This piece joins a folding rotor arm to the frame of a quadcopter. Measure from the pivot axis outward, and up from the lower plate.

- Upper plate: 35 mm up. The piece swings between the plates on a fixed post, 5.95 mm thick.
- A thumb screw comes from below at 16 mm, into a bought M4 insert (M6 outside, 8 long). Its flange clamps plate and root together.
- Arm tube: oval, 32 x 14 mm inside and 34 x 16 outside, from 28 mm outward, centre 17.4 mm up. Cross holes for M2.5 screws at 33.5 and 57 mm.
- A speed controller fills the tube from 62 mm. Its two 2.3 mm leads and one 1.4 mm lead pass inward.
- A stop post touches the flank at 26 mm, 8 mm off centre, on either side.

Loads: 18.5 N up at 369.5 mm, or 6 N m sideways about the pivot. Outdoors, dry. 1,600 a year.

Two bending loads and a way for wires suggest a cross-shaped section, not a solid plug. I mill it from 6061-T6.

An upright web, 3 mm thick and 31.2 high, takes the thrust. At the reliefs by the tube's end it is 26.8 high: 18.5 N x 339 mm / 359 mm3 = 17 MPa. A level spine, 13.7 x 6 mm, takes the side load, about 50 MPa at the first tapped hole. It is 0.3 mm narrower than the tube, whose flat sides the M2.5 screws draw onto it. The leads run beside the web, tied through two 3 mm holes.

Two lugs, 3 mm thick and 16 wide, meet the stop posts and seat the tube's end. Over them the root is 34.8 mm high, so it clears the upper plate by 0.2. A 9 mm wide barrel guides the post over the full height in a 6 mm bore with a lead-in. A block beside it holds the insert.

The model, in CadQuery:

```python
"""Arm root. x runs outward from the pivot's axis; z = 0 is the root's mid-height, 17.4 above the lower plate."""

import cadquery as cq

LOCK_AT = 16  # each arm turns on a post so far inboard of its thumb screw
GAP = 35
LUG_SPAN = GAP - 0.2  # an arm's root lies on the lower plate and clears the upper one
TAP_DRILL = {2: 1.6, 2.5: 2.05, 3: 2.5, 6: 5}
PIVOT_BORE = 6
PIVOT_LEAD_IN = 0.5
NUT_D = 6
NUT_THREAD = 10
NUT_DRILL = 11.5
TUBE_W = 16
TUBE_WALL = 1
TUBE_START = 28
ROOT_SCREWS = (33.5, 57)
TONGUE_W = TUBE_W - 2 * TUBE_WALL - 0.3  # the screws draw the tube's flat sides onto it
LUG_BACK, LUG_H, LUG_ROUND, BARREL = 8, 3, 6, 9  # the root's two lugs and the barrel between them
WEB, WEB_H, WEB_END, SPINE_H, ROOT_CORNER = 3, 31.2, 62, 6, 2.2  # the web bears the thrust, the spine a knock from the side
TIE_AT = 20
TIE_HOLES = (4.7, 12.7)
TIE_HOLE = 3

lug, inner = LUG_SPAN / 2, LUG_SPAN / 2 - LUG_H


def lugs(width):
    return (
        cq.Workplane("XZ")
        .pushPoints([(-LUG_BACK, inner), (-LUG_BACK, -lug)])
        .rect(LUG_BACK + TUBE_START, LUG_H, centered=False)
        .extrude(width / 2, both=True)
    )


def spine(width):
    return (
        cq.Workplane("XZ")
        .center(ROOT_SCREWS[1] / 2, 0)
        .slot2D(ROOT_SCREWS[1] + SPINE_H, SPINE_H)
        .extrude(width / 2, both=True)
    )


block = cq.Workplane("XY").box(LOCK_AT + BARREL / 2, BARREL, lug, centered=(False, True, False)).translate((0, 0, -lug))  # the block for the thumb screw
barrel = (
    cq.Workplane("XY")
    .box(BARREL, BARREL, LUG_SPAN)
    .union(block)
    .union(lugs(BARREL))
    .union(spine(BARREL))
    .edges("|Y")
    .edges(cq.selectors.BoxSelector((-LUG_BACK + 1, -BARREL, -inner - 0.01), (TUBE_START - 1, BARREL, inner + 0.01)))
    .fillet(ROOT_CORNER)
)

# reliefs, so that the tube's end seats on the lugs
relief = TUBE_START + ROOT_CORNER
web = (
    cq.Workplane("XZ")
    .moveTo(0, -lug)
    .lineTo(TUBE_START, -lug)
    .lineTo(TUBE_START, -WEB_H / 2)
    .threePointArc((relief, -WEB_H / 2 + ROOT_CORNER), (relief + ROOT_CORNER, -WEB_H / 2))
    .lineTo(WEB_END - 4, -WEB_H / 2)
    .lineTo(WEB_END, -WEB_H / 2 + 4)
    .lineTo(WEB_END, WEB_H / 2 - 4)
    .lineTo(WEB_END - 4, WEB_H / 2)
    .lineTo(relief + ROOT_CORNER, WEB_H / 2)
    .threePointArc((relief, WEB_H / 2 - ROOT_CORNER), (TUBE_START, WEB_H / 2))
    .lineTo(TUBE_START, lug)
    .lineTo(0, lug)
    .close()
    .extrude(WEB / 2, both=True)
)

part = (
    barrel.union(lugs(TUBE_W))
    .union(spine(TONGUE_W))
    .union(web)
    .edges("|Z")
    .edges("<X")
    .fillet(LUG_ROUND)
)

underside = cq.Plane(origin=(0, 0, -LUG_SPAN / 2), xDir=(1, 0, 0), normal=(0, 0, -1))
part = (
    part.copyWorkplane(cq.Workplane(underside))
    .cskHole(PIVOT_BORE, PIVOT_BORE + 2 * PIVOT_LEAD_IN, 90)
    .copyWorkplane(cq.Workplane(underside))
    .pushPoints([(LOCK_AT, 0)])
    .hole(NUT_D, NUT_THREAD)
    .copyWorkplane(cq.Workplane(underside))
    .pushPoints([(LOCK_AT, 0)])
    .hole(TAP_DRILL[NUT_D], NUT_DRILL)
)

screw_holes = cq.Workplane("XZ").pushPoints([(x, 0) for x in ROOT_SCREWS]).circle(2.5 / 2).extrude(TUBE_W, both=True)
tie_holes = cq.Workplane("XZ").pushPoints([(TIE_AT, z) for z in TIE_HOLES]).circle(TIE_HOLE / 2).extrude(TUBE_W, both=True)

result = part.cut(screw_holes).cut(tie_holes)
```
